Design the shaft of a 200 W servo motor, 50,000 a year. Measure from the motor's mounting face, z toward the driven machine.

- Output end: 14 h6 up to z 30, key 5 x 5 x 20. A lip seal runs on it from z -2.2 to 2.8.
- Front bearing, bore 15: z -14.2 to -5.2, free to slide in its housing.
- Magnet core, bore 16.06 mm with an inward key 2.95 mm wide and 0.85 mm high: z -50.4 to -20. A 2 mm brass ring, bore 16 K7, is pressed on at each end. All come on from the rear.
- Rear bearing, bore 10: z -73.95 to -65.95. It must fix the shaft both ways.
- Encoder hub, bore 8 and 6 mm deep, held against the shaft's end at z -83.5 by a central M3 screw.

Loads: 196 N radial at z 25, 68 N axial, 1.91 N m. The front bearing is pressed on with about 2.7 kN while the rear end stands in an anvil.

Seven diameters on one axis: I turn the shaft from C45 bar, temper it, and grind all seats in one holding so that they run true to each other. With seats from end to end, that holding must be between centres, as a chuck would cover one of the seats. Each end therefore has a 60° centre 5 mm wide. The rear one lies in the mouth of the M3 thread and leaves 6.3 mm of its 8 mm, twice the screw's diameter.

The steps rise from 8 mm at the rear, through 10, 13 and 16.03, to a collar of 18.5 mm. Core and rings therefore go on from the rear and stop at the collar. Its other side is the front bearing's shoulder. The rear bearing sits between the 13 mm step and a circlip groove of 9.6 mm. Run-outs 0.2 mm deep let the grinding wheel reach three of the shoulders.

The core's keyway is 3 mm wide, about 1 mm deep and open to the rear. The output keyway is 3 mm deep. At its inner end, z 7.5, counting only an 11 mm circle, bending is 196 x 17.5 / 131 = 26 MPa, low for this steel.

The rear end face, 7.19 mm across less its 5 mm centre, has 21 mm² and bears 2700 / 21 = 129 MPa in the anvil, well below the yield point of tempered C45, which is over 400 MPa.

CAD program (FreeCAD, mm):

```python
"""Shaft. Origin: the encoder end. Both keyways look along +X; the core's is open to the rear."""

import math
import FreeCAD as App
import Part
from FreeCAD import Vector

CAP_L = 33.5
RIM_T = 4.5
HOUSING_L = 59
FLANGE_T = 8.5
Z_HOUSING = CAP_L + RIM_T
Z_FACE = Z_HOUSING + HOUSING_L + FLANGE_T
LEAD_IN = 0.4
K5 = 0.005  # over size, on the bearing journals
H6 = 0.01  # under size, on the shaft's ends
PITCH = {2.5: 0.45, 3: 0.5, 4: 0.7}
PILOT_H = 3
FRONT_BEARING = (15, 32, 9)  # 6002: bore, outside, width
REAR_BEARING = (10, 26, 8)  # 6000 of class P5, whose width holds to 0.04
LIP_SEAL = (14, 24, 5)
SEAL_FLOOR = PILOT_H - LIP_SEAL[2] - 0.2
SPRING_FLOOR = SEAL_FLOOR - 1.5
WAVE_GAP = 1.5  # for a wave spring, 2.6 high when free: about 40 N on both bearings
Z_FRONT_BEARING = Z_FACE + SPRING_FLOOR - WAVE_GAP - FRONT_BEARING[2]
CIRCLIP = (9.6, 1, 1.1)  # DIN 471 10 x 1: groove diameter, thickness, groove width
HUB_FRONT = 6
NIP = 0.05  # the rear bearing's outer ring stands proud of its seat, so that it can be clamped
BEARING_FLOOR = HUB_FRONT + NIP - REAR_BEARING[2]
Z_REAR_BEARING = CAP_L + BEARING_FLOOR
Z_STACK = 55.1
CORE_SEAT = 16
RING_PRESS = 0.03  # the brass rings shut the core in: 140 MPa hoop stress, and still 0.018 tight at 110 C
CORE_KEYWAY = (3, 7)  # width, and its floor from the axis
CORE_SHEETS = 40
CORE_SHEET = 0.76
CORE_L = CORE_SHEET * CORE_SHEETS
BALANCE_RING = (26, 2)
SHAFT_D = 14
Z_TIP = Z_FACE + 30
Z_TAIL = 22
SHAFT_L = Z_TIP - Z_TAIL
TAIL_D = 8
TAIL_L = 6.5
TAIL_THREAD = 8
NECK_D = 13
COLLAR_D = 18.5
UNDERCUT = (1.1, 0.2)  # run-out for the grinding wheel: width, depth
CENTRE = (5, 2.5, 4.5)  # 60 degrees, in both ends, for grinding: width, and the diameter and depth of its drilled end
KEY = (5, 20)
KEYWAY_DEPTH = 3
Z_KEY = Z_TIP - 2.5 - KEY[1] / 2
SHAFT_STEPS = [  # diameter, and where it ends, from the tail
    (TAIL_D - H6, TAIL_L),
    (REAR_BEARING[0] + K5, Z_REAR_BEARING + REAR_BEARING[2] - Z_TAIL),
    (NECK_D, Z_STACK - BALANCE_RING[1] - 1 - Z_TAIL),
    (CORE_SEAT + RING_PRESS, Z_STACK + CORE_L + BALANCE_RING[1] - Z_TAIL),
    (COLLAR_D, Z_FRONT_BEARING - Z_TAIL),
    (FRONT_BEARING[0] + K5, Z_FRONT_BEARING + FRONT_BEARING[2] + 1 - Z_TAIL),
    (SHAFT_D - H6, SHAFT_L),
]
SHAFT_GROOVES = [  # diameter, and the flank nearer to the tail
    (CIRCLIP[0], Z_REAR_BEARING - CIRCLIP[2] - Z_TAIL),
    (REAR_BEARING[0] - 2 * UNDERCUT[1], SHAFT_STEPS[1][1] - UNDERCUT[0]),
    (CORE_SEAT - 2 * UNDERCUT[1], SHAFT_STEPS[3][1] - UNDERCUT[0]),
    (FRONT_BEARING[0] - 2 * UNDERCUT[1], SHAFT_STEPS[4][1]),
]


def turned(corners):
    """Corners (radius, z), revolved about Z."""
    points = [Vector(r, 0, z) for r, z in corners]
    face = Part.Face(Part.makePolygon(points + points[:1]))
    return face.revolve(Vector(0, 0, 0), Vector(0, 0, 1), 360)


def ring(bore, outside, z0, z1):
    return turned([(bore / 2, z0), (outside / 2, z0), (outside / 2, z1), (bore / 2, z1)])


def drill_depth(size, thread):
    return thread + 2 * PITCH[size]


def tapped_hole(size, thread):
    """A blind tapped hole, down from its mouth."""
    core, depth = (size - PITCH[size]) / 2, drill_depth(size, thread)
    return turned([(0, 0), (size / 2, 0), (size / 2, -thread), (core, -thread), (core, -depth),
                   (0, -depth - core * math.tan(math.radians(20)))])


def centre(end, way):
    """A centre, into the shaft from one end. Its drilled end keeps the point of the machine's centre free."""
    width, drill, depth = CENTRE
    slope = math.tan(math.radians(30))
    corners = [(0, 0), (width / 2, 0), (drill / 2, (width - drill) / 2 / slope), (drill / 2, depth), (0, depth + drill / 2 * slope)]
    return turned([(r, end + way * z) for r, z in corners])


def shaft_corners(steps):
    """(diameter, z) from the tail to the tip, with a lead-in on every step."""
    corners, z, last = [], 0, 0
    for (d, end), (following, _) in zip(steps, steps[1:] + [(0, 0)]):
        corners += [(d - 2 * LEAD_IN, z), (d, z + LEAD_IN)] if d > last else [(d, z)]
        corners += [(d, end - LEAD_IN * (d > following))]
        corners += [(d - 2 * LEAD_IN, end)] if d > following + 3 * LEAD_IN else []
        z, last = end, d
    return corners


def keyway(floor, width, z0, z1):
    """A round-ended slot, out along +X from its floor; z0 and z1 are the centres of its ends."""
    r = width / 2
    a, b = Vector(floor, -r, z0), Vector(floor, -r, z1)
    c, d = Vector(floor, r, z1), Vector(floor, r, z0)
    edges = [
        Part.LineSegment(a, b).toShape(),
        Part.Arc(b, Vector(floor, 0, z1 + r), c).toShape(),
        Part.LineSegment(c, d).toShape(),
        Part.Arc(d, Vector(floor, 0, z0 - r), a).toShape(),
    ]
    return Part.Face(Part.Wire(edges)).extrude(Vector(width, 0, 0))


shaft = turned([(0, 0), *[(d / 2, z) for d, z in shaft_corners(SHAFT_STEPS)], (0, SHAFT_L)])
for diameter, z in SHAFT_GROOVES:
    shaft = shaft.cut(ring(diameter, COLLAR_D, z, z + UNDERCUT[0]))
shaft = shaft.removeSplitter()

key_z, key_reach = Z_KEY - Z_TAIL, (KEY[1] - KEY[0]) / 2
shaft = shaft.cut(keyway(SHAFT_D / 2 - KEYWAY_DEPTH, KEY[0], key_z - key_reach, key_z + key_reach))
shaft = shaft.cut(keyway(CORE_KEYWAY[1], CORE_KEYWAY[0], Z_STACK - CORE_L - Z_TAIL, Z_STACK + CORE_L - Z_TAIL))

shaft = shaft.cut(tapped_hole(3, TAIL_THREAD).rotated(Vector(0, 0, 0), Vector(1, 0, 0), 180))
for end, way in ((0, 1), (SHAFT_L, -1)):
    shaft = shaft.cut(centre(end, way))

result = shaft
Part.show(result)
```
